Two of these contacts under a home robot take 2 A at 5 V from its dock, so we need 120,000 a year. Each lies in a plastic pocket that faces the floor. The pocket is 10.5 mm long, 4.6 wide and 0.2 deep. At its front end a slot, 2.7 wide, passes through the plastic; it takes up the first 1.1 mm of the length. The plastic above the pocket is 1.5 thick. A lead is soldered on above the slot's front end, where there is free room up to 6 mm above the pocket's bottom; farther back, a motor comes down to 1.9 above it.

The pocket's bottom is 5.1 mm above the floor. The dock's sprung contacts stand 5.3 high when free, slide in from the rear, and must be pressed down by at least 0.5 mm. Expect dust, damp floors and repeated rubbing. The contact must stay bright and conduct for years.

The pad has to reach from the pocket's bottom at 5.1 mm to 4.8 or lower. Brass sheet of 0.4 puts its face at 4.7, so the dock's contacts are pressed down 0.6. It then stands 0.2 out of the pocket, so the plastic round it does not hold the contacts off.

The face is 4.4 wide, and the whole piece 10.3 long, 0.1 inside the pocket all round, where it is glued. At the front end it narrows to a 2.4 tab, bent up through the slot with an inside radius of 0.4, equal to the sheet. The contacts arrive from the rear, so they do not run over the bend. But they do meet the rear edge, where the face stands 0.2 out of the plastic: a square edge would scrape them at every docking and lose its own gold. So the lower side of that edge is coined to a slope 0.3 high and 0.6 long, which starts 0.1 inside the pocket and leads the contacts down to the face. It is coined before the edge is cut to length, as the brass that it pushes aside could otherwise fill the 0.1 of play. The tab rises 4.4 from the face, which leaves 2.5 above the plastic to solder to. Its section is 2.4 × 0.4 = 0.96 mm², about 2 A/mm².

Brass bends and solders well. Stamping from strip suits the number, and 0.8 µm of hard gold over 2.5 µm of nickel keeps the face from tarnishing. Without the nickel, copper and zinc would creep through the gold; soft gold would soon rub off. The pad is plated after stamping, so that its cut edges are covered too.

The model, in FreeCAD:

```python
"""Charging pad. Its face looks down and lies at z = 0, which is 4.7 above the floor; a tab is bent up at its front end, y = -1.7, through the slot in the plastic."""

from math import sqrt
import FreeCAD as App
import Part
from FreeCAD import Vector

PAD_Y = (-1.7, 8.6)
PAD_W = 4.4
PAD_T = 0.4
PAD_TAB, PAD_NECK, PAD_CORNER = (2.4, 4.4), 0.8, 0.5
PAD_SLOPE = (0.3, 0.6)  # height and length, under the rear edge


def bend(x, y, z, radius):
    """The lower front quarter of a circle about (y, z), from its front to its bottom."""
    middle = Vector(x, y - radius / sqrt(2), z - radius / sqrt(2))
    return Part.Arc(Vector(x, y - radius, z), middle, Vector(x, y, z - radius)).toShape()


heel = PAD_Y[0] + 2 * PAD_T
front = heel + PAD_NECK
pad = Part.makeBox(PAD_W, PAD_Y[1] - front, PAD_T, Vector(-PAD_W / 2, front, 0))
corners = [e for e in pad.Edges
           if abs(e.CenterOfMass.y - front) < 1e-6 and abs(abs(e.CenterOfMass.x) - PAD_W / 2) < 1e-6]
pad = pad.makeFillet(PAD_CORNER, corners)

x = -PAD_TAB[0] / 2
neck = Part.makePolygon([Vector(x, heel, 0), Vector(x, heel + 1, 0), Vector(x, heel + 1, PAD_T), Vector(x, heel, PAD_T)])
tab = Part.makePolygon([
    Vector(x, heel - PAD_T, 2 * PAD_T),
    Vector(x, heel - PAD_T, PAD_TAB[1]),
    Vector(x, PAD_Y[0], PAD_TAB[1]),
    Vector(x, PAD_Y[0], 2 * PAD_T),
])
inner = bend(x, heel, 2 * PAD_T, PAD_T)
outer = bend(x, heel, 2 * PAD_T, 2 * PAD_T)
profile = Part.Wire(neck.Edges + [inner] + tab.Edges + [outer])
pad = pad.fuse(Part.Face(profile).extrude(Vector(PAD_TAB[0], 0, 0))).removeSplitter()

# the dock's contacts slide in over this slope
slope = Part.makePolygon([
    Vector(-PAD_W, PAD_Y[1] - PAD_SLOPE[1], 0),
    Vector(-PAD_W, PAD_Y[1], 0),
    Vector(-PAD_W, PAD_Y[1], PAD_SLOPE[0]),
    Vector(-PAD_W, PAD_Y[1] - PAD_SLOPE[1], 0),
])
pad = pad.cut(Part.Face(slope).extrude(Vector(2 * PAD_W, 0, 0)))

result = pad
Part.show(result)
```
